We need the piece that hangs an easel's rear leg from its head. The datum is the point midway between the head bolts, on the rear face of the head's front plate.

Two M8 bolts, 39 mm to each side, come through that plate. Each carries a 30.3 mm long steel sleeve that starts at the datum face, and this piece is clamped on the sleeves' rear ends. The front legs turn on the sleeves. Their inner faces are 26.5 mm from the middle when closed.

The rear leg is a 25 mm square tube with a 1 mm washer on each side. It turns on a steel sleeve, 8 mm outside and 27.6 mm long, which an M6 cross bolt clamps end to end. The bolt is 20.5 mm behind the datum and 10 mm below it. The leg swings back to 22 degrees, and stands 13 mm above its bolt. Allow 0.6 mm of end play. It pushes up with 100 N at most and gets knocked sideways. Dry rooms; 20,000 a year.

The rear leg needs support on both sides, and the only fixings are behind the front legs. A hat section does both: a web against the front plate, two ears beside the rear leg, and two wings out to the bolts. It is 2 mm mild steel from a progressive die with four bends, powder coated.

From the web's front face to the wings' front faces it is 30.3 mm deep, the same as the sleeves. The bolts therefore pull web and wings home together without bending them.

The ears are 27.6 mm apart inside, the same as the cross bolt's sleeve: 25 for the tube, 2 for washers and 0.6 of play. Outside they leave 10.7 mm to each closed front leg, enough for the M6 lock nut. At 22 degrees the rear leg's top corner still clears the web by 2 mm.

The piece is 46 mm high and 104 mm wide. Its holes are 6.5 mm in the ears and 8.5 mm in the wings.

The model, in FreeCAD:

```python
"""Head back. Hat section: its web bears on the head plate, its ears carry the rear leg, its wings back the front legs.

The origin is 2.5 mm behind the brief's datum, on the front faces of the front legs, with y toward the rear and z up.
"""

import math

import FreeCAD as App
import Part
from FreeCAD import Vector

TUBE = 25
M6_HOLE, M8_HOLE = 6.5, 8.5  # for M6 and M8 bolts, with room for the coat
PLAY = 0.3
THIN = 1
HEAD_WASHER = 2.5
SHEET, SHEET_R, CORNER = 2, 2, 2  # thickness, inside bend radius, corners of the blanks
HEAD_BOLT_X = 39
PLATE_Y, WING_Y = -HEAD_WASHER, TUBE + HEAD_WASHER + PLAY  # inner faces of the head plate and of the head back's wings
BACK_W, BACK_ABOVE, BACK_BELOW = 104, 20, 26  # head back
REAR_BOLT_Y, REAR_BOLT_DOWN = 18, 10
EAR_X = TUBE / 2 + THIN + PLAY  # inner face of each ear


def edges_at(shape, places):
    """Edges whose midpoints lie at the given (x, y) places or at their mirror images in x."""
    return [
        e
        for e in shape.Edges
        if any(math.hypot(abs(e.CenterOfMass.x) - x, e.CenterOfMass.y - y) < 1e-4 for x, y in places)
    ]


side = [
    (EAR_X + SHEET, PLATE_Y),
    (EAR_X + SHEET, WING_Y),
    (BACK_W / 2, WING_Y),
    (BACK_W / 2, WING_Y + SHEET),
    (EAR_X, WING_Y + SHEET),
    (EAR_X, PLATE_Y + SHEET),
]
points = [Vector(x, y, -BACK_BELOW) for x, y in side + [(-x, y) for x, y in side[::-1]]]
outline = Part.makePolygon(points + points[:1])
back = Part.Face(outline).extrude(Vector(0, 0, BACK_ABOVE + BACK_BELOW))

# bends, inside and outside
back = back.makeFillet(SHEET_R, edges_at(back, [side[1], side[5]]))
back = back.makeFillet(SHEET_R + SHEET, edges_at(back, [side[0], side[4]]))

# corners of the wings
back = back.makeFillet(CORNER, edges_at(back, [(BACK_W / 2, WING_Y + SHEET / 2)]))

# head bolts, then the rear leg's bolt
for x in (-HEAD_BOLT_X, HEAD_BOLT_X):
    back = back.cut(Part.makeCylinder(M8_HOLE / 2, 2 * WING_Y, Vector(x, 0, 0), Vector(0, 1, 0)))
back = back.cut(
    Part.makeCylinder(M6_HOLE / 2, BACK_W, Vector(-BACK_W / 2, REAR_BOLT_Y, -REAR_BOLT_DOWN), Vector(1, 0, 0))
)

result = back
Part.show(result)
```
